- Foot under one leg of a robot's four-legged pedestal; it passes the leg's load to a concrete floor.
- Datum: the leg's axis. The leg is a steel tube, 171.45 mm outside, standing on top.
- Four upright steel bracing plates, 12.7 mm thick, also stand on it. Two point inward, toward the neighbouring legs, and end 221 mm from the axis. Two point outward and end 146 mm from it.
- Four M20 floor anchors, at least 250 mm apart, with room for a socket.
- The outer edges stay within 190 mm of the axis, under the pedestal's top plate, so that nobody trips.
- Emergency stop: 40 kN down or 30 kN up, with 7 kN sideways and 2 kNm of bending at the leg's foot.
- Indoors. 6,000 a year.

The bracing plates reach further inward than outward, so I don't centre the foot on the leg. A 380 mm square set 38 mm inward holds them all with at least 6 mm to spare for the weld at each end.

The anchor holes are 22 mm, on a 300 mm square. Their centres lie at least 105 mm from any bracing plate, which leaves room for a socket. The 40 mm corner radii are concentric with the holes and leave 29 mm of steel round them.

With 30 kN up, the outermost anchor takes about 11.3 kN, 73 mm from the tube, and the bending adds up to 4.7 kN. Across the 259 mm wide section there, 12.7 mm plate sees 16,000 × 73 / 6,950 = 168 MPa, about 70% of the yield of S235, before the braces help. The piece is flat, so outline and holes are laser-cut in one go.

The part in CadQuery (millimetres):

```python
"""Sole plate. The origin is the middle of its underside; the leg's axis stands at x = 38, y = 38."""

import cadquery as cq

PLATE = 12.7
SOLE_SIDE = 380
ANCHOR_AT = 150
ANCHOR_HOLE = 22

result = (
    cq.Workplane("XY")
    .rect(SOLE_SIDE, SOLE_SIDE)
    .extrude(PLATE)
    .edges("|Z")
    .fillet(40)
    .faces(">Z")
    .workplane(origin=(0, 0, PLATE))
    .rarray(2 * ANCHOR_AT, 2 * ANCHOR_AT, 2, 2)  # for floor anchors
    .hole(ANCHOR_HOLE)
)
```
